- Base plate of a small classroom robot car; everything bolts to it. 1,000 a year, dry indoor use.
- Datum: middle of the plate, x to the left, y to the rear.
- M4 screws of angle brackets at (±31.5, −52.5), (±31.5, −10.5), (±31.5, 52.5), (10.5, −52.5) and (±10.5, 52.5). Pupils want spare positions on the same 21 mm spacing.
- Two socket strips, 38.1 × 2.5 mm, rise through it at y = −39.1 and −23.9, centred on x = 0.
- A switch body, 10.5 × 5.5 mm, drops in at (−12.5, −17). Battery leads pass near (12, −17).
- M3 screws at (±13, −31.5), (±9, 5) and (0, 33) hold a circuit board below. Over the first two, controller parts hang 2.4 mm above the plate. The other three also hold the battery holder, which stands on the plate and takes their heads in its floor.
- Side plates stand 92 mm apart.
- Load: a 5 N knock, 83 mm above the plate.

The deck is a flat plate full of openings, so it is cut by laser from 4 mm MDF with no tooling.

Sixteen 5 mm holes follow the 21 mm spacing round the edge. Nine take screws, three pass leads and four are spare. The rim lies 6.5 mm outside the hole centres, which leaves 4 mm of wood round each hole and gives 76 × 118 mm. That clears the side plates by 8 mm each side.

The strip slots have 1 mm of play in all, the switch window 0.5 mm. An 18 × 6 mm opening passes the battery leads.

A pan head on an M3 screw is 2.4 mm high and would touch the controller, so the two front screws are countersunk after cutting.

The weakest section runs through a strip slot: (76 − 39.1) × 4²/6 = 98 mm³. The knock gives 5 × 83 / 98 = 4 MPa, well under the 23 MPa of thin MDF.

CAD program (build123d, mm):

```python
"""Deck."""

from build123d import *

RIGHT, LEFT = SIDES = (-1, 1)
PLATE = 4  # MDF
HOLE = 5  # in the plates, for M4
GRID = 21
DECK_X, DECK_Y = 1.5 * GRID, 2.5 * GRID  # corner holes
DECK_RIM = 6.5
DECK_CORNER = 5
PIN = 2.54  # pitch of all headers
NANO_Y = -1.5 * GRID
NANO_PINS, NANO_ROWS = 15, 6 * PIN
SLOT_PLAY = 0.5  # over what sits in a cut-out
STRIP_PLAY = 1  # round the controller's socket strips, which stand on the circuit board below
SWITCH_AT = (-12.5, -17)
OPENING_AT, OPENING = (12, -17), (18, 6)  # for leads
M3_HOLE = 3.4
BAR = 2.5  # plastic of a pin header
SWITCH_BODY = (10.5, 5.5, 5)
FRONT_SCREWS = [(s * 13, NANO_Y) for s in SIDES]  # their heads lie under the controller
HOLDER_SCREWS = [(-9, 5), (9, 5), (0, 33)]  # under the battery; they hold its holder too
COUNTERSINK = 6.9

with BuildPart() as deck:
    with BuildSketch():
        RectangleRounded(2 * (DECK_X + DECK_RIM), 2 * (DECK_Y + DECK_RIM), DECK_CORNER)
        with GridLocations(2 * DECK_X, GRID, 2, 6):
            Circle(HOLE / 2, mode=Mode.SUBTRACT)
        with GridLocations(GRID, 2 * DECK_Y, 2, 2):
            Circle(HOLE / 2, mode=Mode.SUBTRACT)
        with Locations((0, NANO_Y)), GridLocations(0, NANO_ROWS, 1, 2):
            Rectangle(NANO_PINS * PIN + STRIP_PLAY, BAR + STRIP_PLAY, mode=Mode.SUBTRACT)  # for 2.54 mm socket strips
        with Locations(SWITCH_AT):
            Rectangle(SWITCH_BODY[0] + SLOT_PLAY, SWITCH_BODY[1] + SLOT_PLAY, mode=Mode.SUBTRACT)
        with Locations(OPENING_AT):
            Rectangle(*OPENING, mode=Mode.SUBTRACT)
        with Locations(*HOLDER_SCREWS):
            Circle(M3_HOLE / 2, mode=Mode.SUBTRACT)
    extrude(amount=PLATE)
    with Locations(*[(x, y, PLATE) for x, y in FRONT_SCREWS]):
        CounterSinkHole(M3_HOLE / 2, COUNTERSINK / 2, counter_sink_angle=90)

result = deck.part
```
